This is the rear half of a toy robot's head, which a child turns 30° each way by hand. Heights are from the collar's top face, on the neck axis. The front half meets it on a plane through that axis, with a rim 42 mm wide and 44.4 mm high and ear discs of 16.5 mm, 50 mm across, at 19.8 mm up. Its two posts, 11 mm each side and 10.4 mm up, end in spigots 5.2 mm across and 1.2 mm long, piloted for 2.6 mm screws. The neck passes a 14.2 mm hole in the 1.8 mm thick collar and turns in a 19.2 mm bearing centred 6.6 mm down, where a rubber ring of 16.5 x 1.5 mm gives friction. Two stops stand 6.6 mm each side, behind the axis, from 10.3 to 12.8 mm down. Two 0.8 mm wires pass up the neck. The yearly need is 100,000.

Splitting the head on the neck axis lets one straight-opening mould form shell, half neck and half ears together. ABS with a 1.5 mm wall suits a part that gets dropped.

The neck is 14 mm in its 14.2 mm hole. Below the collar it widens to a 19 mm drum, so the head can't be pulled out upward. The drum's groove has a floor of 16.7 mm, which leaves 1.25 mm for the 1.5 mm ring and squeezes it by 17%. An 11 mm bore leaves the wires ample room to twist.

A lug 5 mm wide hangs under the drum at 9.3 mm radius. Its corners meet the stops after 30°, before the wires wind up. Two 8 mm tubes take the front half's spigots in 5.4 mm recesses, and the screw heads sink in from behind, out of sight from the front.

The part in FreeCAD (millimetres):

```python
"""Helmet rear. Here z counts from the floor that the robot stands on: the collar's top face is at z = 254.6. The neck axis is x = y = 0, and the head's rear is toward +y."""

import math
import FreeCAD as App
import Part
from FreeCAD import Vector

HEIGHT = 299
WALL = 1.8
LIMB_WALL = 1.5
SMALL_WALL = 1.5
PIN_DRAFT = 0.6
PLAY = 0.2
SCREW_D = 2.6
TUBE_D = 8
RECESS_D = 5.4
SPIGOT_L = 1.2
SEAT = 3
SPIGOT_D = 2 * SCREW_D
HELMET = [(255, -18.5, 18.5, -16, 19, 2.6, 0), (262, -20.3, 20.3, -17, 22.5, 2.6, 0), (272, -21, 21, -18, 24.5, 2.6, 0),
          (282, -20, 20, -18, 24, 2.6, 0), (HEIGHT - 0.5, -18.4, 18.4, -18, 22, 2.8, 0)]
CREST = [(281, -5.3, 5.3, -23.3, 24.8, 5, 0), (HEIGHT, -5, 5, -23.3, 23.6, 5, 0)]
BROW_TOP = 284.4
EAR_Z, EAR_D, EAR_X = 274.4, 16.5, 25
CHIN_Z = 258
NECK_D = 35
COLLAR_Z = 254.6
JOURNAL_D, DRUM_D, DRUM_Z, NECK_RING = 14, 19, 248, (16.5, 1.5)
LUG_R = 9.3
LUG_W = 5
LUG_Z = 241.8
NECK_GAP = 0.83 * NECK_RING[1]
HELMET_SCREWS = [Vector(-11, 0, 265), Vector(11, 0, 265)]
X, Y, Z = Vector(1, 0, 0), Vector(0, 1, 0), Vector(0, 0, 1)


def tan(degrees):
    return math.tan(math.radians(degrees))


def turned(at, way, *steps):
    """A body of revolution about a line through at; each step is (distance along, diameter)."""
    out = Z if abs(way.z) < 0.9 else X
    profile = [at + way * steps[0][0], *(at + out * (d / 2) + way * s for s, d in steps if d), at + way * steps[-1][0]]
    return Part.Face(Part.makePolygon([*profile, profile[0]])).revolve(at, way, 360)


def screw_tube(at, length=45):
    return turned(at, Y, (0, TUBE_D), (length, TUBE_D + 2 * length * tan(PIN_DRAFT)))


def screw_recess(at, d=SCREW_D, length=45):
    return turned(at, Y, (-0.1, SPIGOT_D + 0.8), (0.3, SPIGOT_D + PLAY), (SPIGOT_L, SPIGOT_D + PLAY), (SPIGOT_L, d + 0.3),
                  (SEAT, d + 0.3), (SEAT, RECESS_D), (length, RECESS_D + 2 * length * tan(PIN_DRAFT)))


def spline(points, start, end):
    """The smooth cubic through points at even parameters, with these tangents at its ends."""
    n = len(points) - 1
    ways = [start, *((b - a) * 0.5 for a, b in zip(points, points[2:])), end]
    for _ in range(40):
        for k in range(1, n):
            ways[k] = ((points[k + 1] - points[k - 1]) * 3 - ways[k - 1] - ways[k + 1]) * 0.25
    poles = [points[0], points[0] + start * (1 / 3),
             *(points[k] * 2 - points[k + 1] + (ways[k] * 2 + ways[k + 1]) * (1 / 3) for k in range(1, n)),
             points[n] - end * (1 / 3), points[n]]
    curve = Part.BSplineCurve()
    curve.buildFromPolesMultsKnots(poles, [4] + [1] * (n - 1) + [4], [float(k) for k in range(n + 1)], False, 3)
    return curve.toShape()


def section(z, x0, x1, y0, y1, n, mid, slope):
    """The outline across Z at z: x0 to x1 wide at y = mid, y0 to y1 deep. n: 2 an ellipse, 3 full. Both halves lean in from mid by slope, the draft."""
    x, half, edges = (x0 + x1) / 2, (x1 - x0) / 2, []
    for high in (y1 - mid, y0 - mid):
        lean = min(slope * abs(high), 0.6 * half)
        turns = [k * math.pi / 200 for k in range(201)]
        rise = [abs(math.sin(t)) ** (2 / n) if 0 < k < 200 else 0 for k, t in enumerate(turns)]
        fine = [Vector(x + (half - lean * r) * math.copysign(abs(math.cos(t)) ** (2 / n), math.cos(t)), mid + high * r, z)
                for t, r in zip(turns, rise)]
        run = [0]
        for a, b in zip(fine, fine[1:]):
            run.append(run[-1] + a.distanceToPoint(b))
        points = [fine[0]]
        for k in range(1, 12):
            s = run[-1] * k / 12
            i = sum(r <= s for r in run) - 1
            points.append(fine[i] + (fine[i + 1] - fine[i]) * ((s - run[i]) / (run[i + 1] - run[i])))
        points.append(fine[-1])
        start, end = [Vector(-lean, way * high, 0).normalize() * (run[-1] / 12) for way in (1, -1)]
        edges.append(spline(points, start, end))
    return Part.Wire(edges)


def even(rows, count):
    """Rows at even steps, on curves that pass through the given ones and never overshoot them."""
    steps = [math.hypot(b[0] - a[0], max(abs(v - u) for u, v in zip(a[1:5], b[1:5]))) for a, b in zip(rows, rows[1:])]
    rates = [[(v - u) / h for u, v in zip(a, b)] for a, b, h in zip(rows, rows[1:], steps)]
    slopes = [rates[0], *([2 * p * q / (p + q) if p * q > 0 else 0 for p, q in zip(a, b)] for a, b in zip(rates, rates[1:])), rates[-1]]
    out = []
    for i in range(count):
        s, k = i * sum(steps) / (count - 1), 0
        while k < len(steps) - 1 and s > steps[k]:
            s, k = s - steps[k], k + 1
        t, h = s / steps[k], steps[k]
        out.append([(1 + 2 * t) * (1 - t) ** 2 * a + t * (1 - t) ** 2 * h * p + t * t * (3 - 2 * t) * b + t * t * (t - 1) * h * q
                    for a, b, p, q in zip(rows[k], rows[k + 1], slopes[k], slopes[k + 1])])
    return out


def slope(rows, k, i):
    a, b = rows[max(k - 1, 0)], rows[min(k + 1, len(rows) - 1)]
    return (b[i] - a[i]) / (b[0] - a[0])


def sculpted(rows, inset, dome, rounding=1):
    """A smooth body through rows that run up, set in by inset. dome closes its top over that depth; with no rounding it keeps its width, as a barrel."""
    rows = [(r[0], *(r[i] + inset * math.hypot(1, slope(rows, k, i)) * (1 if i % 2 else -1) for i in range(1, 5)), *r[5:])
            for k, r in enumerate(rows)]
    z, x0, x1, y0, y1, n, mid = rows.pop()
    x = (x0 + x1) / 2
    for f in (1, 0.99, 0.97, 0.93, 0.87, 0.8, 0.7, 0.6, 0.5, 0.4, 0.3, 0.2, 0.12):
        g = f ** rounding
        rows.append((z - inset - (dome - inset) * (1 - math.sqrt(1 - f * f)), x + (x0 - x) * g, x + (x1 - x) * g,
                     mid + (y0 - mid) * f, mid + (y1 - mid) * f, n, mid))
    rows = even(rows, 18)
    steep = [min(math.hypot(1, max(abs(slope(rows, k, 1)), abs(slope(rows, k, 2)))), 4) for k in range(len(rows))]
    return Part.makeLoft([section(*r, tan(1.5) * s) for r, s in zip(rows, steep)], True, False, False, 8)


def helmet_form(inset):
    form = sculpted(HELMET, inset, dome=12)
    form = form.common(turned(Vector(0, 0, CHIN_Z + inset), Z, (-0.9, 0), (0.9, 70), (50, 70)))
    form = form.fuse(turned(Vector(0, 0, COLLAR_Z + inset), Z, (-0.4, 0), (0.55, NECK_D - 2 * inset), (8, NECK_D - 2 * inset)))
    d, x = EAR_D - 2 * inset, EAR_X - inset
    form = form.fuse(turned(Vector(0, 0, EAR_Z), X, (-x, 0), (0.4 - x, d - 4), (1.6 - x, d - 0.8), (4 - x, d),
                            (x - 4, d), (x - 1.6, d - 0.8), (x - 0.4, d - 4), (x, 0)))
    return form.removeSplitter()


def neck_journal():
    """The journal, and under the collar's ceiling a drum with a groove for the friction ring."""
    ceiling, root = COLLAR_Z - WALL - DRUM_Z, DRUM_D + PLAY - 2 * NECK_GAP
    return turned(Vector(0, 0, DRUM_Z), Z, (-3.6, 0), (-3.1, DRUM_D), (-1.1, DRUM_D), (-1, root), (1, root), (1.1, DRUM_D),
                  (ceiling - 0.6, DRUM_D), (ceiling - 0.4, JOURNAL_D), (ceiling + WALL + 1, JOURNAL_D))


def neck_bore():
    wide, narrow = DRUM_D - 5.4, JOURNAL_D - 2 * SMALL_WALL
    return turned(Vector(0, 0, DRUM_Z), Z, (-8, wide), (2, wide), (3, narrow), (COLLAR_Z + 3 - DRUM_Z, narrow))


def neck_lug():
    """Hangs under the drum, between two stops in the back."""
    y0, y1 = 5, LUG_R + 1
    lean = (y1 - y0) * tan(PIN_DRAFT)
    lug = Part.makeWedge(-LUG_W / 2, y0, LUG_Z, LUG_Z + lean, -LUG_W / 2 + lean,
                         LUG_W / 2, y1, DRUM_Z - 2, DRUM_Z - 2 - lean, LUG_W / 2 - lean)
    return lug.common(Part.makeCylinder(LUG_R, 7, Vector(0, 0, LUG_Z - 1)))


def helmet_half(room):
    shell = helmet_form(0)
    above = Part.makeBox(800, 800, 400, Vector(-400, -400, BROW_TOP + 0.6))
    shell = shell.fuse(sculpted(CREST, 0, dome=13, rounding=0).common(above))
    for s in (-1, 1):
        shell = shell.fuse(turned(Vector(s * EAR_X, 0, EAR_Z), X * s, (-0.8, 8.6), (0.3, 7), (0.5, 0)))
    shell = shell.fuse(neck_journal()).fuse(neck_lug()).removeSplitter()
    shell = shell.cut(Part.makeBox(800, 400, 800, Vector(-400, -400, -400)))
    return shell.cut(room).cut(neck_bore())


def make_helmet_rear():
    room = helmet_form(LIMB_WALL)
    for at in HELMET_SCREWS:
        room = room.cut(screw_tube(at))
    helmet = helmet_half(room)
    for at in HELMET_SCREWS:
        helmet = helmet.cut(screw_recess(at))
    return helmet.removeSplitter()


result = make_helmet_rear()
Part.show(result)
```
